A removable antenna housing is held on a boat's deck by four M6 screws. The deck is only 3 mm of formed plastic, so each screw needs something beneath to pull against.

At each screw, measured from the deck's underside:
- The screw comes through a 6.6 mm hole and reaches 10 to 12 mm down.
- It can pull up with 200 N, when somebody grabs an antenna.
- The underside is flat and can be bonded to. A bulkhead stands 55 mm away, lengthwise.
- About 50 mm of height is free below.
- Rain and spray stand round the screw; none may reach the inside of the boat.
- The screws are undone at every battery change.

Four to a boat: 240 a year.

Water will follow the screw down, so the screw has to end in a blind pocket, and the pull has to be spread over enough deck that the thin skin doesn't bulge. One sintered PA12 piece does both; epoxy paint seals its slightly porous surface.

The flange is 92 x 36 mm and 3 mm thick. Bonded up, it gives about 3,200 mm² of glue, so 200 N is only 0.06 MPa. Lengthwise it reaches 46 mm from the screw, 9 mm short of the bulkhead.

A 16 mm boss goes 17 mm down. Its pocket is 7 mm wide and 14 mm deep, for a brass M6 insert, since a thread cut in nylon would wear with regular use. That leaves a 3 mm floor below. An 8 mm rib tapers from the boss to both ends of the flange and carries the pull outward, so the flange itself can stay thin.

CAD program (FreeCAD, mm):

```python
"""Deck pad."""

import FreeCAD as App
import Part
from FreeCAD import Vector

M6_POCKET = 7

length, width, depth = 92, 36, 17

plate = Part.makeBox(length, width, 3, Vector(-length / 2, -width / 2, -3))
corners = [e for e in plate.Edges if e.BoundBox.ZLength > 2]
plate = plate.makeFillet(10, corners)

points = [Vector(x * length / 2, -4, -z) for x, z in ((-0.95, 1), (-0.95, 5), (-0.2, depth), (0.2, depth), (0.95, 5), (0.95, 1))]
rib = Part.Face(Part.makePolygon(points + points[:1])).extrude(Vector(0, 8, 0))

boss = Part.makeCylinder(8, depth, Vector(0, 0, -depth))
pocket = Part.makeCylinder(M6_POCKET / 2, depth - 3, Vector(0, 0, -(depth - 3)))

pad = plate.multiFuse([rib, boss]).removeSplitter().cut(pocket)

result = pad.removeSplitter()
Part.show(result)
```
